To set the month on a date stamp, the user turns this part with a fingertip, and it pulls a rubber type band round.

Datum: shaft axis, with x = 0 at the end where the finger works.

- Shaft: steel, 3 mm, fixed.
- Band: 7.2 mm wide, twelve flat pads at 4.95 mm pitch. Behind each pad is a cross bump, 0.8 mm in radius and 0.5 mm high. Six pitches make one turn, and the band should lie taut.
- Neighbours on the shaft: one at x = -0.1 and one at x = 8.7. Both turn separately and must not drag this part round.
- The neighbour at x = -0.1 touches with a 4.6 mm hub. Its end face lies 0.6 mm behind that hub and has a moulding stub up to 0.5 mm high, about 3.2 mm from the axis.
- A cover of 8.5 mm outer radius surrounds the band, with a 1.7 mm slot for the finger's part, centred at x = 0.6. Beyond it, a plate lies 9.7 mm from the axis.
- 60,000 a year, run dry, near ink.

It must turn dry on a steel shaft and shrug off ink, so it is moulded in acetal, with a 3.2 mm bore for easy running.

The finger gets a flange 1.2 mm thick and 9.5 mm in radius, which stands 1 mm out of the cover and clears the plate beyond by 0.2 mm. Forty teeth, 0.5 mm deep, give grip.

The drum has a radius of 4.4 mm, slightly large for the band, so that the band is stretched. Six flutes take the bumps and drive the band without slip: one flute, one month.

Neighbours could drag each other round if they rubbed at a large radius. The wheel therefore touches them only at its hub, 4.6 mm across. The drum is gated on its end face, 0.6 mm below the hub, so the stub can't rub. A ring 0.5 mm deep in the flange's outer face gives the neighbour's stub more room. The drum is 6.8 mm long because of this, and the band overhangs it by 0.5 mm.

CAD program (FreeCAD, mm):

```python
"""Month wheel. The shaft axis is z here: the brief's x is this program's z, from the same zero."""

import math

import FreeCAD as App
import Part
from FreeCAD import Vector

DRAFT, PLAY = 0.6, 0.2
STUB = 0.6  # room for the stub that a mould's gate leaves
DRUM_R = 4.4
FLANGE_R = 9.5
FLANGE_T = 1.2
TEETH = 40
SHAFT_D = 3
HUB_R = 2.3
RECESS_R = 4
DRUMS, WHEEL_GAP = {"day": 3.1, "month": 7.4, "year": 8.2}, 0.1
FLUTES = 6

kind = "month"
slope = math.tan(math.radians(DRAFT))

teeth = [
    Vector(
        (FLANGE_R - 0.5 * (k % 2)) * math.cos(k * math.pi / TEETH),
        (FLANGE_R - 0.5 * (k % 2)) * math.sin(k * math.pi / TEETH),
        0,
    )
    for k in range(2 * TEETH)
]
flange = Part.Face(Part.makePolygon(teeth + teeth[:1])).extrude(Vector(0, 0, FLANGE_T))

drum_h = DRUMS[kind] - STUB
drum = Part.makeCone(DRUM_R, DRUM_R - drum_h * slope, drum_h, Vector(0, 0, FLANGE_T))

# the hub stands higher than the gate's stub beside it
hub = Part.makeCylinder(HUB_R, STUB, Vector(0, 0, FLANGE_T + drum_h))

# flutes that drive the band's bumps
flutes = [
    Part.makeCone(
        0.9,
        0.9 + DRUMS[kind] * slope,
        DRUMS[kind],
        Vector(
            (DRUM_R + 0.25) * math.cos(2 * math.pi * k / FLUTES),
            (DRUM_R + 0.25) * math.sin(2 * math.pi * k / FLUTES),
            FLANGE_T,
        ),
    )
    for k in range(FLUTES)
]

shaft = Part.makeCylinder((SHAFT_D + PLAY) / 2, 30, Vector(0, 0, -15))

# the next wheel's stub runs free in this ring
recess = Part.makeCylinder(RECESS_R, STUB - WHEEL_GAP).cut(
    Part.makeCylinder(HUB_R, STUB - WHEEL_GAP)
)

result = flange.multiFuse([drum, hub]).cut(flutes).cut(shaft).cut(recess).removeSplitter()
Part.show(result)
```
